Two of these beams hang a cargo cage under a drone; 80 are made a year. Along the beam from its middle, it hangs from posts at ±78 mm, each with a 16 mm shoulder on top, a 7.9 mm spigot reaching 18.5 mm down, and an M5 bolt through to a nut below. The cage's hangers slide over the ends through 20.4 mm square openings, 44 mm long and centred at ±242 mm, each with vertical M3 bolts 16.5 mm to either side. One hanger pulls down with up to 160 N at full thrust. Plugs made to suit will close the ends. Outdoor use.

The hanger overhangs the post by 164 mm, so the beam bends most at the post: 160 N x 164 mm = 26 N·m. A square tube of 20 x 20 x 1.5 mm fits the hangers and gives flat faces for posts and nuts. Even with the post's holes taken out of its top and bottom walls, the stress there is about 63 MPa, low for 6061-T6.

At each post the upper wall has an 8 mm hole and the lower only 5.5 mm. The spigot passes the first and stands on the second, so the M5 bolt clamps metal and cannot crush the tube. At 532 mm long, the rail runs 7.5 mm past the last M3 hole. It is sawn from stock and drilled in a jig.

CAD program (CadQuery, mm):

```python
"""Carrier rail."""

import cadquery as cq

CLEAR = {3: 3.4, 4: 4.5, 5: 5.5}  # ISO 273, medium
CAGE_Y = 200
RAIL = 20
RAIL_WALL = 1.5
RAIL_CORNER_R = 2
RAIL_L = 532
RAIL_POSTS = [(x, y) for x in (-78, 78) for y in (-CAGE_Y, CAGE_Y)]
SPIGOT_HOLE = 8
HANGER_X = 242
HANGER_BOLT_X = 16.5

HANGER_BOLTS = [s * HANGER_X + t * HANGER_BOLT_X for s in (-1, 1) for t in (-1, 1)]

bore = (
    cq.Workplane("XY")
    .box(RAIL_L, RAIL - 2 * RAIL_WALL, RAIL - 2 * RAIL_WALL)
    .edges("|X")
    .fillet(RAIL_CORNER_R - RAIL_WALL)
)

posts = [(x, 0) for x, _ in RAIL_POSTS[::2]]

rail = (
    cq.Workplane("XY")
    .box(RAIL_L, RAIL, RAIL)
    .edges("|X")
    .fillet(RAIL_CORNER_R)
    .cut(bore)
    .faces(">Z")
    .workplane(origin=(0, 0, 0))
    .pushPoints(posts)
    .hole(CLEAR[5])
    .faces(">Z")
    .workplane(origin=(0, 0, 0))
    .pushPoints(posts)
    .hole(SPIGOT_HOLE, RAIL / 2)
    .faces(">Z")
    .workplane(origin=(0, 0, 0))
    .pushPoints([(x, 0) for x in HANGER_BOLTS])
    .hole(CLEAR[3])
)

result = rail
```
